This is the wrap-round wall that shields the moving stage of a marking head from chips and knocks, at the sides and the front; the underside stays open, and a separate flat top, which carries a socket and an air valve wired and piped to the stage, is welded on 138.8 mm above the lower edge. It slips over an upright aluminium back plate, 248.6 mm wide and 8 mm thick, and is held by M4 threads in the middle of that plate's side edges, 16 and 126 mm above the lower edge. Measured from the plate's rear face, a motor on the centre line reaches 175 mm forward, the nose of the cast frame that carries it 177 mm, and a moving slide reaches 122 mm to the left of centre and 153 mm forward. Operators handle it at service; 300 a year, in a shop whose tumbler takes 300 mm.

At 300 a year a mould is out of reach, so the wall is one strip of 1.2 mm DC01, laser cut and folded four times.

The outside width of 252 mm leaves 249.6 mm inside, 0.5 mm of play on each side of the back plate for the folds and the paint. The slide then passes about 3 mm from the left wall. The depth of 180 mm puts the front wall's inside at 178.8 mm, about 4 mm clear of the motor and 1.8 mm clear of the frame's nose, which sets the depth. The two front corners are cut off at 45° by 22 mm.

Four 4.5 mm holes lie 4 mm from the rear edges, on the middle of the plate's thickness. The screws enter from the sides, so the cover lifts straight up, but only by 30 mm: it comes off once the leads' plug on the back plate is pulled and the air tube is drawn from the stylus. The top's weld stops 40 mm short of the rear edges, so that the screws can draw the walls in over the play.

The blank is far too long for the tumbler. The lower and rear edges, which hands meet, are broken on the mill before the top is welded on and the whole is powder coated.

The model, in FreeCAD:

```python
"""Head cover."""

import math

import FreeCAD as App
import Part
from FreeCAD import Vector

PLATE_T = 8
HEAD_W = 252
HEAD_D = 180
HEAD_H = 140
HEAD_Z = 193
HEAD_CHAMFER = 22
SHEET = 1.2
HEAD_TOP = HEAD_Z + HEAD_H
BACK_H = HEAD_H - SHEET
COVER_SCREW_ZS = (HEAD_Z + 16, HEAD_TOP - 14)
CLEAR = {3: 3.4, 4: 4.5, 5: 5.5, 6: 6.6, 8: 9}
RIGHT = Vector(1, 0, 0)


def drill(shape, points, way, d, depth):
    return shape.cut([Part.makeCylinder(d / 2, depth, p, way) for p in points])


def outline(points, radii):
    """A polygon; radii maps a corner's number to its radius."""
    corners = []
    for k, p in enumerate(points):
        if k not in radii:
            corners.append((p, None, p))
            continue
        r = radii[k]
        a = (points[k - 1] - p).normalize()
        b = (points[(k + 1) % len(points)] - p).normalize()
        half = a.getAngle(b) / 2
        reach = r / math.tan(half)
        middle = p + (a + b).normalize() * (r / math.sin(half) - r)
        corners.append((p + a * reach, middle, p + b * reach))
    edges = []
    for (start, middle, end), following in zip(corners, corners[1:] + corners[:1]):
        if middle is not None:
            edges.append(Part.Arc(start, middle, end).toShape())
        edges.append(Part.LineSegment(end, following[0]).toShape())
    return Part.Face(Part.Wire(edges))


def bent(points, t):
    """Section of a sheet of thickness t, bent to an inside radius of t. The metal lies left of the line through points."""
    line = [Vector(x, y, 0) for x, y in points]
    ways = [(b - a).normalize() for a, b in zip(line, line[1:])]
    lefts = [Vector(-w.y, w.x, 0) for w in ways]
    mitres = [lefts[0], *((a + b) * (1 / (1 + a.dot(b))) for a, b in zip(lefts, lefts[1:])), lefts[-1]]
    other = [p + m * t for p, m in zip(line, mitres)]
    radii = {}
    for k, (a, b) in enumerate(zip(ways, ways[1:]), 1):
        radii[k], radii[2 * len(line) - 1 - k] = (2 * t, t) if a.cross(b).z > 0 else (t, 2 * t)
    return outline(line + other[::-1], radii)


COVER_PLAN = [(-HEAD_W / 2, 0), (-HEAD_W / 2, HEAD_CHAMFER - HEAD_D), (HEAD_CHAMFER - HEAD_W / 2, -HEAD_D), (HEAD_W / 2 - HEAD_CHAMFER, -HEAD_D), (HEAD_W / 2, HEAD_CHAMFER - HEAD_D), (HEAD_W / 2, 0)]

cover = bent(COVER_PLAN, SHEET).extrude(Vector(0, 0, BACK_H))
cover = drill(cover, [Vector(-HEAD_W / 2, -PLATE_T / 2, z - HEAD_Z) for z in COVER_SCREW_ZS], RIGHT, CLEAR[4], HEAD_W)

result = cover
Part.show(result)
```
